- Cabinet half of a lift-off hinge for an incubator's insulated outer door. Two hinges, 920 mm apart in height, carry the door.
- Datum: the vertical hinge axis, at the underside of the door half's knuckle.
- The axis stands midway in the 10 mm gap between cabinet and door, and 3.5 mm outside the cabinet's side face. That side is 1 mm steel, backed by a 1.5 mm flange for 30 mm from the front edge.
- The door half's knuckle is 10 mm thick and 30 mm high. It turns on a 1 mm washer and a 5 x 35 mm steel pin, which must stand 20 mm into it and stay behind when the door is lifted off.
- The door folds back to 177°, its hinge wing almost flat against this half.
- Worst load on one hinge, with 100 N hanging on the handle: 300 N down, and 158 N horizontally, 10 mm above the datum.
- Room air and ethanol; up to 70 °C.
- 3,000 a year.

A round knuckle, a flat wing and two countersinks make an awkward part to cut from solid. Zinc die casting gives the shape at once, and only the bore and the screw holes are machined.

The wing is 3.5 mm thick, which puts its outer face in line with the axis. The door's wing can then fold back against it, and countersunk M5 screws leave nothing in the way. The wing begins 5.5 mm from the axis, clear of the door's knuckle, and runs up beside it. That makes it 44.6 mm high, with room for two screws 24 mm apart, both over the flange.

The knuckle is 10 mm across and 14 mm long, which with the washer takes the remaining 15 mm of the pin. Its bore is 4.97 mm, so the pin is a press fit and stays when the door comes off.

The neck between knuckle and wing is the weak place, 13.6 x 3.5 mm. The 158 N acts 18 mm above its middle and twists it with 2.8 N m, about 60 MPa in shear. Die-cast zinc bears several times that.

CAD program (CadQuery, mm):

```python
"""Case hinge."""

import cadquery as cq

WING, WING_T, WING_SCREW, WING_ZS, SINK_D = 30, 3.5, 21, (-4, 20), 11.2
KNUCKLE_D = 10
KNUCKLES = (14, 30)
HINGE_PIN = 5

HINGE_GAP = 1
low, high = -KNUCKLES[0] - HINGE_GAP, -HINGE_GAP
WING_HOLES = [(WING_SCREW, z) for z in WING_ZS]
HINGE_BORE = HINGE_PIN - 0.03

# The pin's axis is y, the wing lies under z = 0, toward +x.
# Both plates are drawn on YX, which faces down, and narrow by 1 degree toward the bottom.
wing_outline = (
    cq.Sketch()
    .rect(KNUCKLES[1] - low - 0.4, WING - KNUCKLE_D / 2 - 0.5)
    .vertices()
    .fillet(3)
)
wing = (
    cq.Workplane("YX", origin=((WING + KNUCKLE_D / 2 + 0.5) / 2, (low + KNUCKLES[1]) / 2, 0))
    .placeSketch(wing_outline)
    .extrude(WING_T, taper=1)
)
web = (
    cq.Workplane("YX", origin=(KNUCKLE_D / 2, (low + high) / 2, 0))
    .rect(high - low - 0.4, KNUCKLE_D)
    .extrude(WING_T, taper=1)
)
knuckle = (
    cq.Workplane("XZ", origin=(0, low, 0))
    .circle(KNUCKLE_D / 2)
    .extrude(-(high - low))
)
bore = cq.Workplane("XZ").circle(HINGE_BORE / 2).extrude(50, both=True)

result = (
    wing.union(web)
    .union(knuckle)
    .cut(bore)
    .copyWorkplane(cq.Workplane("XY"))
    .pushPoints(WING_HOLES)
    .cskHole(5.5, SINK_D, 90)
)
```
